Fifty a year are needed of a rail that runs along the foot of a lift-out window pane in an acid cabinet. It keeps the foot from sliding outward, and leads splashes that run down the inside past the sill into the sump. The pane is clear PVC, 556 mm wide and 6 mm thick, and weighs about 33 N with its fittings. Take the pane's back face and foot as zero, inward and up as positive. The pane stands on a sill 6 mm thick, whose rear edge lies at 10 mm. A ridge on the sill runs from 0.3 to 10 mm and is 4 mm high. To remove the pane, the operator tilts its top outward by 12° about its front lower edge, then lifts; it goes back the same way, by feel.

One section does both jobs along the whole 556 mm, so this is a profile: extruded in clear PVC and sawn to length. Fifty rails use only 28 m a year, so one run lasts for years. PVC can be solvent-cemented to the PVC pane, on a face 9.4 mm high.

The underside clears the sill's ridge by 0.6 mm, and the hook passes behind the rear edge with another 0.6 mm. That leaves the pane's weight on its own foot, yet the foot can't slide out. The hook reaches down 6 mm, level with the sill's underside. Its inner face opens by 3.5 mm toward the tip, so that it finds the edge when the pane is lowered by feel.

The top slopes from 14 mm at the pane to 8 mm at the inner edge. Liquid runs down it and drips from the tip, which lies 4 to 6 mm beyond the sill.

CAD program (OpenSCAD, mm):

```openscad
// Pane drip rail. Along x; y runs inward from the pane's back, z up from its foot.

$fn = 96;

wall = 10;
front_y = 6;
front_in = front_y + wall;
pane_w = 556;
pane_t = 6;
upstand = 4;
upstand_lead = 3;

// a pane's rail hooks over the sill and sheds splashes into the sump: its reach, and the heights of lip, eaves and root
drip_reach = 16;
drip_lip = -6;
drip_eaves = 8;
drip_root = 14;
drip_lead = 3.5;
drip_play = 0.6;

drip_hook = front_in - pane_t + drip_play;
drip_under = upstand + drip_play;
drip_section = [
    [0, drip_under],
    [drip_hook, drip_under],
    [drip_hook, upstand - upstand_lead],
    [drip_hook + drip_lead, drip_lip],
    [drip_reach, drip_lip],
    [drip_reach, drip_eaves],
    [0, drip_root]
];

module rail() {
    rotate([90, 0, 90])
        linear_extrude(height = pane_w, center = true)
            polygon(drip_section);
}

rail();
```
